Design the support that a patrol robot's battery slides onto, by hand, through a doorway in the tail. Lengths run forward from the tail's outer face.

- Battery: 134 wide, 200 long, 160 high, 5.4 kg. In place it lies from 58 to 258 mm.
- Doorway: 141 mm wide. Its sill is level with the top of a 20 mm steel tube that crosses the hull at 251 mm. Sill and tube are the only supports, and both are welded steel.
- A hold-down bracket stands against the battery's front. Its foot reaches to 286 mm, and one M5 screw goes down through it at 275 mm, with no access from below.
- Jolts of 2 g; dusty air.
- The battery must not catch on anything on its way in or out.
- Yearly need: 30.

The battery needs a level floor and two guides, which one channel gives. I laser-cut it from 1.2 mm steel DC01, bend it twice, and weld it to tube and tail.

Inside it is 138 mm wide, so the battery has 2 mm at each side. Outside it is 140.4, which passes the doorway, so the floor runs out flush with the tail and the battery meets no step. The sides are 18 mm high, with their rear top corners cut off by 12.

At 2 g the battery presses with 106 N. Its middle lies 158 mm along the 250 mm span, so the sill carries 106 × 92 / 250 = 39 N. The bending peaks 74 mm ahead of the battery's rear, at 39 × (58 + 74 / 2) = 3.7 N m, or about 18 MPa in the two angles left beside the floor's 90 x 180 window. The window takes out 0.15 kg.

The channel is 290 mm long, 4 more than the bracket's foot needs. A 6.4 mm hole takes a press-in M5 nut for its screw.

CAD program (build123d, mm):

```python
"""Battery cradle. The tail's outer face lies at y = 483, forward is -y, and z = 0 is the underside of the floor."""

from build123d import *

CLINCH = {3: (4.2, 6.3, 1.5), 4: (5.4, 7.9, 2), 5: (6.4, 8.7, 2)}  # shank, body, height
SHEET = 1.2
TAIL_Y = 483
BATTERY = (134, 200, 160)
BATTERY_Y = 325
BATTERY_FRONT = BATTERY_Y - BATTERY[1] / 2
CRADLE_FRONT, CRADLE_H, CRADLE_PLAY, CRADLE_MOUTH = BATTERY_FRONT - 32, 18, 2, 12
HOLD_SCREW = 17
FORE = (0, -1, 0)


def outline(points):
    """The face inside points (u, v) or (u, v, corner radius)."""
    with BuildSketch() as s:
        Polygon(*[p[:2] for p in points], align=None)
        for p in points:
            if len(p) > 2:
                fillet(s.vertices().sort_by_distance((p[0], p[1], 0))[0], p[2])
    return s.sketch


def strip(path, t):
    """The section of a bent strip that lies left of a path. Bends have one thickness of inner radius, or the path's own radius."""
    near, far = [], []
    for i, p in enumerate(path):
        a, b = (Vector(q[0] - o[0], q[1] - o[1]).normalized() for o, q in (path[max(i - 1, 0):][:2], path[min(i, len(path) - 2):][:2]))
        shift = Vector(-a.Y - b.Y, a.X + b.X) * (t / (1 + a.dot(b)))
        grow = -t if a.cross(b).Z > 0 else t
        r = p[2] if len(p) > 2 else 2 * t if grow < 0 else t
        bent = 0 < i < len(path) - 1
        near.append((p[0], p[1], r)[:2 + bent])
        far.append((p[0] + shift.X, p[1] + shift.Y, r + grow)[:2 + bent])
    return outline(near + far[::-1])


half = BATTERY[0] / 2 + CRADLE_PLAY + SHEET
with BuildPart() as p:
    extrude(Plane.XZ.offset(-TAIL_Y) * strip([(-half, CRADLE_H), (-half, 0), (half, 0), (half, CRADLE_H)], SHEET), TAIL_Y - CRADLE_FRONT, dir=FORE)
    chamfer(p.edges().filter_by(Axis.X).group_by(Axis.Z)[-1].group_by(Axis.Y)[-1], CRADLE_MOUTH)
    with BuildSketch(), Locations((0, BATTERY_Y + 20)):
        RectangleRounded(BATTERY[0] - 44, BATTERY[1] - 20, 20)
    extrude(amount=SHEET, mode=Mode.SUBTRACT)
    with Locations((0, BATTERY_FRONT - HOLD_SCREW)):
        Hole(CLINCH[5][0] / 2, 4)

result = p.part
```
